Above each wheel drive of an electric mower sits an inverter. This cover closes the space round it; the vented end plates are already there.

x is from the machine's centreline, z from the ground, y from the wheel's axis, in mm.
- End plates: outer faces at y = ±158. Each has four M5 threads, at (x, z) = (557, 551), (662, 551), (730, 470) and (730, 318), with flat heads standing 1 proud. Air must reach the plates' middles.
- The inverter fills x = 612 to 732, with its top at z = 501 up to x = 714.
- The tyre's inner side is at x = 756, a hood's side at x = 524. The hood lifts off; a latch on its side stands out to x = 548 over the cover, from z = 590 up.
- Arms of the frame pass under the cover's inner side, with their tops at z = 410.
- A wheel hub, 172 across, is centred at z = 225 and crosses the cover's outer side.
- Cables come in at z = 478, from a fixed wall below the hood.
- It must lift off with wheel and cables in place. Branches and wash water hit it.
- 160 a year.

A cap that lifts straight up needs every opening to run out at its lower edge. The hood must come off first, because its latch overhangs the cover by 17 mm, only 26 mm above the top. The inner side ends at z = 416, 6 mm above the frame's arms. The outer side is cut away round the hub at 92 mm radius, 6 mm clear. The inner side has a 60 mm wide slot, open below, that slides over the cables.

I fold it from 2 mm 5052, which needs no paint. It is 212 mm wide, from x = 531 to 743: 7 mm from the hood and 13 mm from the tyre. The top outer edge is a 45 degree chamfer, so branches slide off, and it still clears the inverter's corner.

Rims 24 mm deep turn inward at both ends. They stiffen the thin sheet, carry the screws and leave the plates' middles open to the air. The rims' inner faces are at y = ±159, so they bear on the nuts' heads. Holes of 6.5 mm give the M5 screws room for folding errors.

CAD program (CadQuery, mm):

```python
"""Pod cover."""

import math
import cadquery as cq

TYRE_D = 450
AXLE_Z = TYRE_D / 2
FRAME_TOP = 410
HUB_FLANGE_R = 86
POD_IN, POD_OUT, POD_TOP, POD_LOW, POD_CHAMFER = 531, 743, 564, 280, 61
POD_HALF = 161
POD_T = 2
POD_RIM = 24
POD_SCREWS = [(557, 551), (662, 551), (730, 470), (730, 318)]
POD_PORT_Z = 478

BEND_IN = 2  # inside radius of the folds
BEND_OUT = BEND_IN + POD_T


def rim(start, end, first, last):
    """The edge flange at +y on one panel, with its fold: its ends stop short of the corners, and are mitred."""
    (x0, z0), (x1, z1) = start, end
    length = math.hypot(x1 - x0, z1 - z0)
    along = ((x1 - x0) / length, 0, (z1 - z0) / length)

    def ends(depth):
        return 0.4 + first * depth / POD_RIM, length - 0.4 - last * depth / POD_RIM

    (a, b), (c, d) = ends(BEND_OUT), ends(POD_RIM)
    flat = (
        cq.Workplane(cq.Plane(origin=(x0, 0, z0), xDir=along, normal=(0, 1, 0)))
        .workplane(offset=POD_HALF - POD_T)
        .polyline([(a, BEND_OUT), (b, BEND_OUT), (d, POD_RIM), (c, POD_RIM)])
        .close()
        .extrude(POD_T)
    )

    # quarter ring about the fold's centre, outward is up
    y, z, s = POD_HALF - BEND_OUT, -BEND_OUT, math.sqrt(0.5)
    bend = (
        cq.Workplane(cq.Plane(origin=(x0, 0, z0), xDir=(0, 1, 0), normal=along))
        .workplane(offset=a)
        .moveTo(y, z + BEND_OUT)
        .threePointArc((y + BEND_OUT * s, z + BEND_OUT * s), (y + BEND_OUT, z))
        .lineTo(y + BEND_IN, z)
        .threePointArc((y + BEND_IN * s, z + BEND_IN * s), (y, z + BEND_IN))
        .close()
        .extrude(b - a)
    )
    return flat.union(bend)


POD_SECTION = [(POD_IN, FRAME_TOP + 6), (POD_IN, POD_TOP), (POD_OUT - POD_CHAMFER, POD_TOP), (POD_OUT, POD_TOP - POD_CHAMFER), (POD_OUT, POD_LOW)]

# the folded panels, between the folds of the rims
cover = (
    cq.Workplane("XZ")
    .polyline([(POD_IN, POD_LOW)] + POD_SECTION[1:])
    .close()
    .extrude(POD_HALF - BEND_OUT, both=True)
    .edges("|Y and (not <Z)")
    .fillet(BEND_OUT)
    .faces("<Z or <Y or >Y")
    .shell(-POD_T)
)
# the inner panel ends above the frame
cover = cover.cut(
    cq.Workplane("XY")
    .box(POD_RIM, 2 * POD_HALF, FRAME_TOP + 6 - POD_LOW, centered=(False, True, False))
    .translate((POD_IN, 0, POD_LOW))
)

mitres = [0, POD_RIM, POD_RIM * math.tan(math.pi / 8), POD_RIM * math.tan(math.pi / 8), 0]
for k in range(4):
    side = rim(POD_SECTION[k], POD_SECTION[k + 1], mitres[k], mitres[k + 1])
    cover = cover.union(side).union(side.mirror("XZ"))

cover = cover.cut(cq.Workplane("XZ").pushPoints(POD_SCREWS).circle(6.5 / 2).extrude(2 * POD_HALF, both=True))
# clears the hub
cover = cover.cut(
    cq.Workplane("YZ", origin=(POD_OUT, 0, 0)).center(0, AXLE_Z).circle(HUB_FLANGE_R + 6).extrude(15, both=True)
)
# lifts off over the cables
cover = cover.cut(
    cq.Workplane("YZ", origin=(POD_IN, 0, 0)).center(0, POD_PORT_Z - 50).slot2D(160, 60, 90).extrude(15, both=True)
)

result = cover
```
